- Holds the moving eyepiece bridge of opera glasses down on the end of its focus rod.
- Heights are from the bridge's top face, upwards.
- Bridge: 1.8 mm of aluminium under the head, with a 3.4 mm hole. The flat boss around it is 13 mm wide.
- Rod: end face at -1.8, tapped M3 x 0.5 for 6 mm, drilled to -9.8. Its seat on the bridge is 15.7 mm², 5.94 mm wide, with a section modulus of 17.7 mm³.
- Load: 50 N down on one eyepiece, 30 mm to the side. The seat must not open.
- Driven from above with a plain screwdriver, and thread-locked.
- In full view between the eyepieces, beside milled rims; dark trim.
- 1,500 a year.

The side load tries to open the seat with 1,500 Nmm/17.7 mm³ = 85 MPa, so the screw must press it with about 1,300 N. An M3 at 0.8 Nm gives 0.8/(0.2 x 0.003) = 1,330 N. That is just enough, and puts about 265 MPa in the thread.

I turn it from 11SMnPb30 steel and blacken it, as 1,500 a year is too few for heading.

It is 6.5 mm long under the head, which puts 4.7 mm in the rod and keeps the tip well off the drilled bottom. The thread runs out 1.1 mm below the head, inside the bridge's clearance hole.

The head is 5.6 mm across, so the pressure on the aluminium stays under 140 MPa. It is 2.2 mm high, with a slot 0.8 mm wide and deep. Ridges 0.35 mm deep round its side match the milled rims nearby.

The part in CadQuery (millimetres):

```python
"""Top screw."""

from math import pi, tan
import cadquery as cq

EDGE = 0.3  # broken edges and thread starts
DEBURR = 0.2  # edges of the head
TOP_M = 3


def spigot(thread, root, tip):
    """Profile of a threaded spigot from its root to its chamfered tip."""
    return [(thread / 2, root), (thread / 2, tip - EDGE if tip > root else tip + EDGE), (thread / 2 - EDGE, tip)]


HEAD_D, HEAD_H, RIDGE_STEP, RIDGE_DEPTH, RIDGE_ROOT = 5.6, 2.2, 0.75, 0.35, 0.15
TOP_SCREW_L = 6.5
TOP_SLOT = 0.8
TOP_HEAD = [(HEAD_D / 2 - DEBURR, 0), (HEAD_D / 2, DEBURR), (HEAD_D / 2, HEAD_H - DEBURR), (HEAD_D / 2 - DEBURR, HEAD_H)]
TOP_SHANK = spigot(TOP_M, 0, -TOP_SCREW_L)


def helical(radius, lead, starts, depth, widths, start, turns):
    """Right-hand grooves, from the radius to a depth further out; the first has its middle at height start on +x."""
    path = cq.Wire.makeHelix(lead, lead, radius)
    inner, outer = widths[0] / 2, widths[1] / 2
    turn = (
        cq.Workplane("XZ")
        .polyline([(radius, -inner), (radius + depth, -outer), (radius + depth, outer), (radius, inner)])
        .close()
        .sweep(path, isFrenet=True)
    )
    return [turn.translate((0, 0, start + k * lead / starts)) for k in range(turns * starts)]


def screw(shank, head, slot):
    """A turned screw with a slotted head."""
    top = head[-1][1]
    return (
        cq.Workplane("XZ")
        .polyline([(0, shank[-1][1]), *shank[::-1], *head, (0, top)])
        .close()
        .revolve(360, (0, 0, 0), (0, 1, 0))
        .cut(cq.Workplane("XY", origin=(0, 0, top)).box(2 * HEAD_D, slot, 2 * slot))
    )


part = screw(TOP_SHANK, TOP_HEAD, TOP_SLOT)
widths = RIDGE_ROOT, RIDGE_ROOT + 2 * (RIDGE_DEPTH + 0.1) * tan(pi / 6)
for groove in helical(HEAD_D / 2 - RIDGE_DEPTH, RIDGE_STEP, 1, RIDGE_DEPTH + 0.1, widths, -RIDGE_STEP, 5):
    part = part.cut(groove)

result = part
```
